- Job: gear case that swings a prosthetic thumb sideways. Datum: the upright swing axis and the wheel's middle plane.
- Wheel: 13.6 across, 5 high, put in from above. Bearings: cap 16 x 1.2 on top, bush 9.5 x 2.4 below.
- Worm: horizontal, 9.3 behind the axis. On one side an M8 x 0.75 nut seats 11.5 from the axis, with a 10 mm motor beyond; on the other is a 4 mm bush. An M2 x 2 grub screw locks the nut from above, 5.6 from the axis.
- The thumb's fork stands in the wheel. Its 12 mm washer bears on the underside, 5.1 below the datum, when the thumb is pulled.
- The wheel's notch allows 86 degrees round a stop 4.4 wide at radius 7.07. Only 74 are wanted.
- Bracket: 16.5 below the datum, 4.5 thick, M3 threads 18.2 behind the axis, 2.5 and 7.7 to either side, the latter toward the motor.
- Load: 3 N m about the axis; 38 N sideways, 120 above the bracket.
- 100 a year.

The bracket's threads lie behind the worm, so the case is a 10 mm slab round the gears with a column at its back. I mill both from one block of 7075: the M8 nut leaves 1 mm of wall above and below it.

The column is 7.7 x 18 mm and reaches from the top of the slab to the bracket. Two M3 x 25 screws run down through it, their heads seated 1 mm deep, and end flush with the bracket's underside. The sideways thumb load tips the foot with 38 N x 120 mm = 4.6 N m. Over 3.8 mm from screw to edge that is about 600 N a screw, which M3 bears.

The wheel could turn 86 degrees. To cut that to 74, the stop left in the wheel's pocket isn't round but drawn out along a 12 degree arc.

The underside stays flat round the bush, so the washer can hold the thumb down.

The model, in FreeCAD:

```python
"""Swing case. The origin is on the swing axis, in the wheel's middle plane; x points down, y to the front and z away from the motor."""

import math
import FreeCAD as App
import Part
from FreeCAD import Vector

M2 = 2
FRAME_HOLE = 3.2


class Drive:
    """A worm drive. The wheel turns about x, on a square shaft; the worm lies along z at y = -centres, with its motor at the -z end."""

    def __init__(self, face, centres, shoulder, thrust, bush, nut, nut_z):
        self.face = face
        self.centres = centres
        self.shoulder = shoulder  # takes the thrust toward the bush
        self.thrust = thrust  # height of the ball bearing, if it has one
        self.bush = bush  # flange diameter, flange thickness, seat diameter, length
        self.nut = nut  # thread diameter and pitch
        self.nut_z = nut_z  # start of the thread, mouth of the case, end of the bearing

    @property
    def bore(self):
        return self.nut[0] - self.nut[1]

    @property
    def bush_z(self):
        return self.shoulder + self.thrust

    @property
    def bush_seat(self):
        return self.bush_z + self.bush[1]


DIGIT = Drive(face=5, centres=9.3, shoulder=2.5, thrust=0, bush=(5.4, 0.6, 4, 2.7),
              nut=(8, 0.75), nut_z=(-6.8, -11.5, -8.5))
LOCK_Z = -5.6
BRACKET_Z = 131
BRACKET_T = 4.5
BRACKET_TOP = BRACKET_Z + BRACKET_T
KNUCKLE_RANGE = (-8, 78)
CASE_W, CASE_FRONT, CAVITY_D = 10, -14.3, 14.4
CAP_D = 16
CAP_T = 1.2
HUB_BUSH_D = 9.5
ANCHOR = (5, 5)
EYE_R = 2.1
SWING_AT, SWING_SKEW = (-18, -14, 152), 12  # the swing drive lies across the heel of the palm
THUMB_SWING = 59
SWING_RANGE = (-18, 56)
SHANK_TURN = 15  # the clevis's square stands turned, so that the swing stays on its sector's teeth
SWING_TURN = THUMB_SWING + SWING_SKEW - SHANK_TURN
SWING_TRAVEL = [SWING_TURN - end for end in SWING_RANGE[::-1]]
CASE_R = 9.5
SWING_FOOT_Y, SWING_FOOT_Z, SWING_SCREWS = (-22, CASE_FRONT), (DIGIT.nut_z[1], 6.5), ((-18.2, 2.5), (-18.2, -7.7))
SWING_COUNTERBORE = 6


def polar(r, angle):
    return r * math.cos(math.radians(angle)), r * math.sin(math.radians(angle))


def arc(x, centre, r, start, end):
    """An arc across the hinge axes, at x; its centre is (y, z) and its angles run from y to z."""
    points = []
    for angle in (start, (start + end) / 2, end):
        y, z = polar(r, angle)
        points.append(Vector(x, centre[0] + y, centre[1] + z))
    return Part.Arc(*points).toShape()


def turned(profile):
    """The solid of a half section of (radius, z)."""
    points = [Vector(r, 0, z) for r, z in profile]
    face = Part.Face(Part.makePolygon(points + points[:1]))
    return face.revolve(Vector(0, 0, 0), Vector(0, 0, 1), 360)


def rod(at, way, d, length):
    """A cylinder from a point along a direction: a hole or a boss."""
    return Part.makeCylinder(d / 2, length, Vector(*at), Vector(*way))


def block(x, y, z):
    """A box between two values on each axis."""
    return Part.makeBox(abs(x[1] - x[0]), abs(y[1] - y[0]), abs(z[1] - z[0]), Vector(min(x), min(y), min(z)))


def tangent(a, r, b, s):
    """Ends of the line that touches two circles, on the right of the way from the first to the second."""
    angle = math.degrees(math.atan2(b[1] - a[1], b[0] - a[0]) - math.acos((r - s) / math.dist(a, b)))
    return [tuple(c + v for c, v in zip(centre, polar(radius, angle))) for centre, radius in ((a, r), (b, s))]


CAVITY_FLOOR = DIGIT.face / 2 + 0.1
CAVITY_FILLET = 1.55


def nut_thread_end(d):
    return d.nut_z[0] + 1.5 * d.nut[1]


def worm_bore(d):
    """Thread for the nut, room for the worm, and the seat of the worm's bush, which runs through."""
    bottom = d.nut_z[1]
    bore = turned([(0, bottom), (d.nut[0] / 2, bottom), (d.nut[0] / 2, nut_thread_end(d)), (d.bore / 2, nut_thread_end(d)), (d.bore / 2, d.bush_seat),
                   (d.bush[2] / 2, d.bush_seat), (d.bush[2] / 2, 20), (0, 20)])
    return bore.translated(Vector(0, -d.centres, 0))


def cavity_face(travel):
    """The sector's room. It leaves a boss, which stops the sector a degree beyond each end of its travel, as the sector's notch has 0.1 of play round it."""
    orbit, anchor, boss_r = math.hypot(*ANCHOR), math.degrees(math.atan2(ANCHOR[1], ANCHOR[0])), EYE_R + 0.1
    last, first = (anchor + end - most for end, most in zip(travel, KNUCKLE_RANGE))
    # The fillets' centres, seen from the axis and from the ends of the boss
    reach, gap = CAVITY_D / 2 - CAVITY_FILLET, boss_r + CAVITY_FILLET
    spread = math.degrees(math.acos((reach**2 + orbit**2 - gap**2) / (2 * reach * orbit)))
    lean = math.degrees(math.acos((gap**2 + orbit**2 - reach**2) / (2 * gap * orbit)))
    x = CAVITY_FLOOR
    return Part.Face(Part.Wire([
        arc(x, (0, 0), CAVITY_D / 2, last + spread, first - spread + 360),
        arc(x, polar(reach, first - spread), CAVITY_FILLET, first - spread, first + lean),
        arc(x, polar(orbit, first), boss_r, first - 180 + lean, first - 180),
        arc(x, (0, 0), orbit - boss_r, first, last),
        arc(x, polar(orbit, last), boss_r, last + 180, last + 180 - lean),
        arc(x, polar(reach, last + spread), CAVITY_FILLET, last - lean, last + spread),
    ]))


def digit_case(body, travel):
    """Cuts the seats of a digit drive into a body; the wheel goes in from -x."""
    case = body.cut(cavity_face(travel).extrude(Vector(-CASE_W, 0, 0)))
    for seat in (rod((-CASE_W / 2, 0, 0), (1, 0, 0), CAP_D, CAP_T), rod((0, 0, 0), (1, 0, 0), HUB_BUSH_D, CASE_W), worm_bore(DIGIT)):
        case = case.cut(seat)
    case = case.cut(rod((0, -DIGIT.centres, LOCK_Z), (-1, 0, 0), M2, CASE_W))
    return case.removeSplitter()


SWING_FOOT = SWING_AT[2] - BRACKET_TOP
SWING_SCREW_SEAT = 25 - BRACKET_T - SWING_FOOT  # for M3 x 25


def swing_case_face(x):
    low, high = SWING_FOOT_Z
    heel, under = tangent((-3, low), 0, (0, 0), CASE_R)
    over, top = tangent((0, 0), CASE_R, (SWING_FOOT_Y[1] if False else SWING_FOOT_Y[1], high), 0)
    corners = [Vector(x, y, z) for y, z in (over, top, (SWING_FOOT_Y[0], high), (SWING_FOOT_Y[0], low), heel, under)]
    front = Part.Arc(corners[-1], Vector(x, CASE_R, 0), corners[0]).toShape()
    return Part.Face(Part.Wire(Part.makePolygon(corners).Edges + [front]))


body = swing_case_face(-CASE_W / 2).extrude(Vector(CASE_W, 0, 0))
body = body.fuse(block((-CASE_W / 2, SWING_FOOT), SWING_FOOT_Y, SWING_FOOT_Z)).removeSplitter()
for y, z in SWING_SCREWS:
    body = body.cut(rod((-CASE_W / 2, y, z), (1, 0, 0), FRAME_HOLE, 30))
    body = body.cut(rod((-SWING_SCREW_SEAT, y, z), (-1, 0, 0), SWING_COUNTERBORE, CASE_W))

result = digit_case(body, SWING_TRAVEL)
Part.show(result)
```
